Our rover's equipment tray lies on two horizontal plastic pipes and is held by four M5 bolts that pass down through them. The pipes are 40 mm outside with a 1.9 mm wall, and a tightened bolt would squash them. I need something that stops this at each bolt.

Measured from the pipe's axis, the tray's underside is at +20 mm. The bolt hole in the upper wall is 5.5 mm, and the lower wall has an 11.3 mm hole on the same line, open from below. The bolt is 55 mm long under its head, which lies on the 2 mm tray; a 1 mm washer and a 6.2 mm locknut go on from below. Tray, batteries and electronics weigh about 7 kg. Outdoors, 80 a year.

The bolt needs a solid column between the pipe's upper wall and its nut. I make a PETG sleeve that goes up through the lower hole. It is 11 mm in diameter with a 5.5 mm bore.

Its upper end is rounded to a radius of 17.9 mm, to lie against the pipe's bore, which is 18.1 mm nominal. The upper wall is then clamped between tray and sleeve, and the pipe can give by only about 0.2 mm. Below, an 18 mm head is hollowed to the pipe's 20 mm radius. It is 3 mm thick under the pipe and gives the washer a flat face. Tray, pipe and head add up to 45 mm, which leaves 10 mm of bolt for washer and nut.

At its chamfered end the sleeve has about 55 mm², so a 550 N clamp presses it by 10 MPa. That clamp takes about 0.55 N m (0.2 x 550 N x 5 mm) on top of the torque that turns the locknut while it is still loose, and the nut must not be tightened further: the 5 N m usual for M5 would clamp with about 5 kN and press the sleeve by 90 MPa, where PETG yields at about 50. Each point carries only 17 N of weight. It prints solid, standing on its head.

The model, in build123d:

```python
"""Tray sleeve. Goes up through a cross tube, which runs along x, until its head lies on the pipe; the tray's bolt then can't crush the pipe."""

from build123d import *

PIPE_D = 40
TRAY_SLEEVE_D = 11
TRAY_SLEEVE_HEAD_D = 18
TRAY_SLEEVE_HEAD = 3
TRAY_SLEEVE_REACH = 17.9  # its end lies against the pipe's bore
TRAY_BOLT_HOLE = 5.5
ON_FLOOR = (Align.CENTER, Align.CENTER, Align.MIN)

with BuildPart() as part:
    Cylinder(TRAY_SLEEVE_D / 2, PIPE_D)
    with BuildSketch(Plane.YZ):
        Circle(TRAY_SLEEVE_REACH)
        Rectangle(PIPE_D, PIPE_D, align=(Align.CENTER, Align.MAX))
    extrude(amount=PIPE_D, both=True, mode=Mode.INTERSECT)
    chamfer(part.faces().sort_by(Axis.Z)[-1].edges(), 0.5)
    with BuildPart():
        with Locations((0, 0, -PIPE_D / 2 - TRAY_SLEEVE_HEAD)):
            Cylinder(TRAY_SLEEVE_HEAD_D / 2, PIPE_D / 2, align=ON_FLOOR)
        Cylinder(PIPE_D / 2, PIPE_D, rotation=(0, 90, 0), mode=Mode.SUBTRACT)
    Cylinder(TRAY_BOLT_HOLE / 2, 2 * PIPE_D, mode=Mode.SUBTRACT)

result = part.part
```
